A vertical shaft carries a valve's swinging plate in vacuum and its drive gear in air. Heights are from the valve's lower face, angles about the shaft.

- Plate hub, 64 to 86: a 90 degree vee with faces 8.5 from the axis, pulled on by an M8 screw at height 75 from the -30 degree side.
- Two O-rings, at 91 and 100, in a 20 mm bore, sized for a 19.8 mm journal. Before the shaft enters, they are about 19.2 mm inside. The shaft enters them from above, plate end first.
- Two bearing inner rings, 20 x 25 x 26.5, pressed on at 109.5 to 136 and at 162 to 188.5. Between them run washers with 22.2 mm bores.
- Gear with a 16 mm bore, 201 to 221, with a 5 x 5 x 16 key at -90 degrees, centred at 210.5. An M6 stud with a head clamps it from above.
- Load: 30 N m of bending at the hub, with the arm at 40 degrees; 4 N m of torque.
- Chlorine and fluorine gases at the lower end. 400 needed yearly.

The lower end sees etch gas, so the shaft is 316L, turned from both ends and ground on the bearing seats and seal journal.

The plate end is an octagon, 17 mm across flats. It gives the vee two flats and the screw a square entry. Its corners measure 18.4 mm, less than the 19.2 mm inside the empty O-rings, so they pass without touching them. A short cone above then opens the seals gently.

The M8 cross hole is the weakest section. It lies 20 degrees off the neutral axis and leaves about 320 mm³ of effective section modulus: 30,000/320 = 94 MPa.

A 22 mm collar between the bearing seats gives each inner ring a shoulder and guides the washers. Above the bearings the shaft steps down to 15.98 mm, which makes the gear's shoulder at 201. It ends at 220.5, half a millimetre below the gear's hub, so the clamping head bears on the gear and not on the shaft.

The part in FreeCAD (millimetres):

```python
"""Shaft."""

import FreeCAD as App
import Part
from FreeCAD import Vector
from math import cos, radians, sin

Z = Vector(0, 0, 1)


def polar(r, angle):
    return r * cos(radians(angle)), r * sin(radians(angle))


def spaced(r, count, start=0):
    return [polar(r, start + 360 * k / count) for k in range(count)]


SEAT = 86
FLOAT = 2
HUB = App.Rotation(Z, 60)
TANG_AF = 17
TANG_LOW = 64
TANG_R, PLATE_SCREW_Z = TANG_AF / 2 / cos(radians(22.5)), (TANG_LOW + SEAT) / 2
TANG = [HUB.multVec(Vector(x, y, TANG_LOW)) for x, y in spaced(TANG_R, 8, 22.5)]
PLATE_SCREW_OUT = HUB.multVec(Vector(0, -1, 0))
SHAFT_D = 20
RACE_L = 26.5
GUIDE_L = 30
GUIDES = (104, 160)
SPACER_LOW = GUIDES[0] + GUIDE_L
RACES = (SPACER_LOW + FLOAT - RACE_L, GUIDES[1] + FLOAT)
SHAFT_COLLAR_D = 22
GEAR_BORE = 16
GEAR_LOW = 201
HUB_TOP = 221
KEY_W = 5
KEY_L = 16
KEY_Z = 210.5
KEY_FLOOR = 5
KEYWAY = [KEY_Z + side * (KEY_L - KEY_W) / 2 for side in (-1, 1)]  # DIN 6885
JOURNAL_R, SEAT_R, SHAFT_TOP = SHAFT_D / 2 - 0.1, SHAFT_D / 2 + 0.005, HUB_TOP - 0.5
SHAFT_STEPS = [(JOURNAL_R, SEAT + 2.5, RACES[0] - 1), (SEAT_R, RACES[0], RACES[0] + RACE_L),
               (SHAFT_COLLAR_D / 2, RACES[0] + RACE_L, RACES[1]), (SEAT_R, RACES[1], RACES[1] + RACE_L),
               (JOURNAL_R, RACES[1] + RACE_L + 1, GEAR_LOW), (GEAR_BORE / 2 - 0.01, GEAR_LOW, SHAFT_TOP)]
# the tang passes clear through the seals, and a cone above it opens them
SHAFT_SIDE = [(TANG_R + 0.1, SEAT)] + [(r, z) for r, low, high in SHAFT_STEPS for z in (low, high)]
# place, out, d, depth, pitch
TANG_HOLE = (HUB.multVec(Vector(0, -TANG_AF / 2, PLATE_SCREW_Z)), PLATE_SCREW_OUT, 8, TANG_AF + 3, 1.25)
SHAFT_END_HOLE = (Vector(0, 0, SHAFT_TOP), Z, 6, 14, 1)


def prism(points, along):
    return Part.Face(Part.makePolygon(points + points[:1])).extrude(along)


def rod(side):
    section = [(0, side[0][1]), *side, (0, side[-1][1])]
    points = [Vector(r, 0, z) for r, z in section]
    return Part.Face(Part.makePolygon(points + points[:1])).revolve(Vector(0, 0, 0), Z, 360)


def slot(low, high, r, y, along):
    """A slot that stands along z, drawn at y."""
    a, b = Vector(r, y, high), Vector(-r, y, high)
    c, d = Vector(-r, y, low), Vector(r, y, low)
    edges = [Part.Arc(a, Vector(0, y, high + r), b).toShape(),
             Part.LineSegment(b, c).toShape(),
             Part.Arc(c, Vector(0, y, low - r), d).toShape(),
             Part.LineSegment(d, a).toShape()]
    return Part.Face(Part.Wire(edges)).extrude(along)


def drill(shape, at, out, d, depth, pitch):
    inward = out * -1
    shape = shape.cut(Part.makeCylinder(d / 2, depth, at, inward))
    return shape.cut(Part.makeCylinder((d - pitch) / 2, depth + 2 * pitch, at, inward))


shaft = rod(SHAFT_SIDE)
shaft = shaft.fuse(prism(TANG, Vector(0, 0, SEAT - TANG_LOW)))
shaft = shaft.cut(slot(KEYWAY[0], KEYWAY[1], KEY_W / 2, -KEY_FLOOR, Vector(0, -KEY_W, 0)))
for hole in (TANG_HOLE, SHAFT_END_HOLE):
    shaft = drill(shaft, *hole)

result = shaft
Part.show(result)
```
